The upper half of a stair-climbing chair's back has one of these at each side, 400 a year. The datum is the fold pivot, with a hinge plate welded on from 20 mm above it. The part follows the back to a corner 232 mm above the pivot, where the head section turns 33 degrees steeper. Measured from that corner, a switch plate that braces the two tubes is welded to the rear side from 16 to 112 mm, a cross tube is welded in at 178 mm, and an M6 bolt runs across the chair at 146 mm; it holds a handle of 21.3 mm tube that enters from the top. A belt is screwed to the rear side with 4.8 mm tapping screws, 68, 113 and 158 mm above the pivot. The attendant's pull puts 125 N m on each side at the pivot.

The handle has to slide inside, so a tube is the natural shape: 25 x 1.5 mm has a bore of 22 mm and takes the 21.3 mm handle with 0.7 mm of play.

Its section modulus is 614 mm3, so 125 N m gives 204 MPa. At the first screw hole the moment has fallen to 108 N m, but the hole weakens the rear wall, and the stress is about the same. S355 carries that with a margin and can be welded to hinge plate, switch plate and cross tube.

One bend of 33 degrees, at a radius of 50 mm on a mandrel, keeps the thin wall from buckling. The top ends 196 mm past the corner, 50 mm above the handle's bolt and 18 above the cross tube's axis. The bolt hole of 6.2 mm goes through both walls. The three 3.8 mm pilots go through the rear wall only.

The part in OpenSCAD (millimetres):

```openscad
// Head tube, drawn where it stands in the chair's side view: x toward the handle, y up from the floor, z across the chair from the tube's axis.
// The brief's datum, the fold pivot, is FOLD, at (1034.5, 563).

$fn = 192;
EPS = 0.01;

BOLT_HOLE = 6.2;
TUBE = 25;
TUBE_WALL = 1.5;
TUBE_BEND = 50;
ELBOW = [683, 199];
BACK_ANGLE = 46;
HEAD_ANGLE = 79;
FOLD_ALONG = 506;
NECK_ALONG = 738;
FOLD = step(ELBOW, BACK_ANGLE, FOLD_ALONG);
NECK = step(ELBOW, BACK_ANGLE, NECK_ALONG);
FOLD_GAP = 20;
HEAD_TUBE_END = 196;
HANDLE_BOLT = 146;
HEAD_TUBE = [step(FOLD, BACK_ANGLE, FOLD_GAP), NECK, step(NECK, HEAD_ANGLE, HEAD_TUBE_END)];
CHEST_BELT = [550, 138, -95, 335];
BATTEN_SCREWS = [-45, 0, 45];
TAPPING_PILOT = 3.8;

// The point that lies so far along a direction, and so far to its left.
function step(point, angle, along, across = 0) =
    point + along * [cos(angle), sin(angle)] + across * [-sin(angle), cos(angle)];

function bearing_to(a, b) = atan2(b[1] - a[1], b[0] - a[0]);

function head_spot(along, across) = step(NECK, HEAD_ANGLE, along, across);

// How far along its tubes a belt's screws stand.
function batten_spots(belt) = [for (along = BATTEN_SCREWS) belt[0] + belt[1] / 2 + along];

// A round bar through three points, bent to the left at the middle one; each end runs on by over.
module bent_bar(points, d, radius, over = 0) {
    way_in = bearing_to(points[0], points[1]);
    way_out = bearing_to(points[1], points[2]);
    turn = way_out - way_in;
    setback = radius * tan(turn / 2);

    for (end = [[points[0], way_in], [points[2], way_out + 180]])
        translate(end[0])
            rotate([0, 90, end[1]])
                translate([0, 0, -over])
                    cylinder(d = d, h = norm(points[1] - end[0]) - setback + over + EPS);

    translate(step(points[1], way_in, -setback, radius))
        rotate(way_in - 90)
            rotate_extrude(angle = turn)
                translate([radius, 0])
                    circle(d = d);
}

module bent_tube(points, d, wall, radius) {
    difference() {
        bent_bar(points, d, radius);
        bent_bar(points, d - 2 * wall, radius, over = 1);
    }
}

// The pilot for a batten's screw in the rear wall of a back tube, to subtract.
module back_pilot(along) {
    translate(step(ELBOW, BACK_ANGLE, along))
        rotate([0, 90, BACK_ANGLE - 90])
            cylinder(d = TAPPING_PILOT, h = TUBE);
}

difference() {
    bent_tube(HEAD_TUBE, TUBE, TUBE_WALL, TUBE_BEND);
    translate(head_spot(HANDLE_BOLT, 0))
        cylinder(d = BOLT_HOLE, h = TUBE + 2, center = true);
    for (along = batten_spots(CHEST_BELT))
        back_pilot(along);
}
```
